The coupler of a loader attachment has an upright plate, and the loader's frame enters the pocket behind it. Each end of that pocket, 565 mm either side of the middle, needs closing with a part that also ties the top lip to the bottom ledge; 800 are needed a year. Heights count from the pocket's mid-height and depths from the plate's rear face. The lip is 8 mm thick and falls rearward at 45 degrees, its underside meeting the plate at +210. The ledge falls rearward at 30 degrees below level from -210, with a 10 mm inside bend radius, and reaches back more than 60 mm. The plate runs on 15 mm beyond the pocket. The frame can push sideways with 4 kN, outdoors and in dirt.

The part is a flat profile, so I laser-cut it from 10 mm S355 and weld it on. Ten millimetres leaves 5 mm of plate outside it for a fillet weld.

It is 50 mm deep. A 4 kN push on its rear edge, spread over the 411 mm that lies flat on the plate, bends the root with 4,000 x 50 / (411 x 10² / 6) = 29 MPa.

The upper edge slopes at 45 degrees, flush with the lip's top face, so the lip butts against the strip's side and can be welded there. A 6 mm flat blunts what would be a sharp tip at the plate. The lower edge follows the ledge. At the heel a 15 mm radius clears the plate's 10 mm bend, so the strip lies flat on both faces. The upper rear corner has a 10 mm radius.

CAD program (FreeCAD, mm):

```python
"""Edge strip."""

import FreeCAD as App
import Part
from FreeCAD import Vector
from math import cos, radians, sin, tan

BEND_R = 10
BLEND_R = 10
COUPLER_TOP = 210
POCKET_H = 420
LEDGE_ANGLE = 60
HEEL = COUPLER_TOP - POCKET_H
HOOK_T = 8
HOOK_ANGLE = 45
STRIP_T, STRIP_W, STRIP_FLAT = 10, 50, 6
LEDGE_SIN, LEDGE_COS = sin(radians(LEDGE_ANGLE)), cos(radians(LEDGE_ANGLE))


def upright_edges(shape, corner):
    return [
        e for e in shape.Edges
        if all(abs(v.X - corner.x) < 1e-4 and abs(v.Y - corner.y) < 1e-4
               for v in e.Vertexes)
    ]


slope = tan(radians(HOOK_ANGLE))
apex = COUPLER_TOP + HOOK_T / cos(radians(HOOK_ANGLE))
top = apex - STRIP_FLAT * slope
points = [
    Vector(0, HEEL, 0),
    Vector(STRIP_W, HEEL - STRIP_W * LEDGE_COS / LEDGE_SIN, 0),
    Vector(STRIP_W, apex - STRIP_W * slope, 0),
    Vector(STRIP_FLAT, top, 0),
    Vector(0, top, 0),
]
outline = Part.makePolygon(points + [points[0]])
strip = Part.Face(outline).extrude(Vector(0, 0, STRIP_T))
strip = strip.makeFillet(BLEND_R, upright_edges(strip, points[2]))
strip = strip.makeFillet(BEND_R + 5, upright_edges(strip, points[0]))
strip = strip.makeFillet(STRIP_FLAT / 2, upright_edges(strip, points[4]))

result = strip
Part.show(result)
```
